Carries a rear motor of a racing quadcopter. Measured from the centre of the four rotors, x forward and y outward, in mm:

- Motor centre (-62, 78.5), four M3 on a 16 mm circle at 45 degrees to the wires; these leave toward the body at -60 degrees from x. The shaft's clip turns just above the seat.
- The root is gripped between a base plate below and a mid plate above that ends at y = 18.7.
- M3 screws: one under a post at (-39, 15); two driven from above at (-39, 22.5) and (-18.5, 22).
- Neighbours at the root: a battery socket behind x = -44.5, and a spacer whose corner reaches x = -13.4.
- A light board, 41.5 x 6.5 mm, lies at 113.5 degrees; its two M2 holes are 30 mm apart about (-50.3, 46.8), and it reaches 23 mm inward from there.
- Three motor wires, 1.6 mm each, are tied along the arm.
- Thrust 10 N upward; frequent crashes.
- 600 a year, left and right together, preferably one shape.

The arm runs backward and outward from a root that has little room, so the root comes first. It spans x = -43.3 to -14.5, just over 1 mm clear of the socket and of the spacer. Three screws hold it, two of them outside the mid plate's edge, where a driver reaches them from above.

It is routed from 5 mm 7075-T6 and black anodised. Being flat, it serves the other side when turned over.

Two windows split it into a trailing member at least 6 mm wide, which carries the light board, and a slim leading one for the wires. At the inner M2 hole 3.95 mm of the trailing member remains. Taking all 10 N at 48.7 mm, it sees 487 / 16.5 = 30 MPa, far below yield.

The motor pad is scalloped between its screw lobes, and a 7.5 mm hole clears the shaft's clip. A narrow tongue with a 5 mm hole ends the arm.

CAD program (FreeCAD, mm):

```python
"""Rear arm. The left one; turned over, it is the right one."""

import math
import FreeCAD as App
import Part
from FreeCAD import Vector

M2_CLEAR, M3_CLEAR = 2.2, 3.2
ARM_T = 5
MOTOR_X, MOTOR_Y = 62, 78.5
REAR_LEAD = 120
REAR_POST = (-39, 15)
REAR_ARM_SCREWS = [(-39, 22.5), (-18.5, 22)]
REAR_LED = (-50.3, 46.8, 113.5)
TIP_HOLE_D = 5
REAR_PAD = [(-11.5, -7, 2), (-7, -11, 3.5), (0, -8.3, 5), (7, -10.7, 3.5), (11, -7.5, 4), (16.5, -4, 5)]  # half, about the motor, along the arm
REAR_ROOT = [(-43.3, 23, 4), (-43.3, 11.5, 2.5), (-22, 11.5, 3), (-14.5, 17, 3), (-14.5, 23, 4)]
REAR_WINDOWS = [[(-37.6, 25), (-19.4, 25), (-35.3, 48), (-46.2, 44.8)], [(-47.2, 47), (-36.9, 50.3), (-47.3, 65.5), (-54, 63)]]
WINDOW_R = 1.5
MOTOR_PCD, MOTOR_RELIEF = 16, 7.5
LED_HOLE_PITCH = 30


def turned(points, x, y, heading):
    """Points of a local plan that lies at x, y and heads so; radii stay."""
    c, s = math.cos(math.radians(heading)), math.sin(math.radians(heading))
    return [(x + u * c - v * s, y + u * s + v * c, *rest) for u, v, *rest in points]


def both(points):
    """Half an outline and its mirror image across y = 0, in order round it."""
    return [*points, *[(x, -y, *rest) for x, y, *rest in reversed(points)]]


def rounded(corners, radius=0):
    """A face through corners (x, y), each with its own radius or the common one."""
    points = [Vector(c[0], c[1], 0) for c in corners]
    arcs = []
    for i, (x, y, *own) in enumerate(corners):
        r = own[0] if own else radius
        p = points[i]
        to_last = (points[i - 1] - p).normalize()
        to_next = (points[(i + 1) % len(points)] - p).normalize()
        half = to_last.getAngle(to_next) / 2
        inward = (to_last + to_next).normalize()
        setback = r / math.tan(half)
        arcs.append((p + to_last * setback, p + inward * (r / math.sin(half) - r), p + to_next * setback))
    edges = []
    for i, (start, middle, end) in enumerate(arcs):
        edges.append(Part.LineSegment(arcs[i - 1][2], start).toShape())
        edges.append(Part.Arc(start, middle, end).toShape())
    return Part.Face(Part.Wire(edges))


def motor_holes(x, y, heading):
    return [turned([(MOTOR_PCD / 2, 0)], x, y, heading + 45 + 90 * k)[0] for k in range(4)]


def led_holes(place):
    return turned([(-LED_HOLE_PITCH / 2, 0), (LED_HOLE_PITCH / 2, 0)], *place)


def hole(place, diameter):
    return Part.makeCylinder(diameter / 2, ARM_T, Vector(place[0], place[1], 0))


def arm(outline, windows, motor, heading, root_holes, led, tip):
    up = Vector(0, 0, ARM_T)
    cuts = [rounded(window, WINDOW_R).extrude(up) for window in windows]
    cuts.append(hole(motor, MOTOR_RELIEF))  # room for the shaft's clip
    cuts += [hole(p, M3_CLEAR) for p in [*motor_holes(*motor, heading), *root_holes]]
    cuts += [hole(p, M2_CLEAR) for p in led_holes(led)]
    cuts.append(hole(*tip))
    return rounded(outline).extrude(up).cut(cuts)


place = (-MOTOR_X, MOTOR_Y, REAR_LEAD)
tip = turned([(11, 0)], *place)[0]

result = arm(REAR_ROOT + turned(both(REAR_PAD), *place), REAR_WINDOWS, place[:2], REAR_LEAD, [REAR_POST, *REAR_ARM_SCREWS], REAR_LED, (tip, TIP_HOLE_D))
Part.show(result)
```
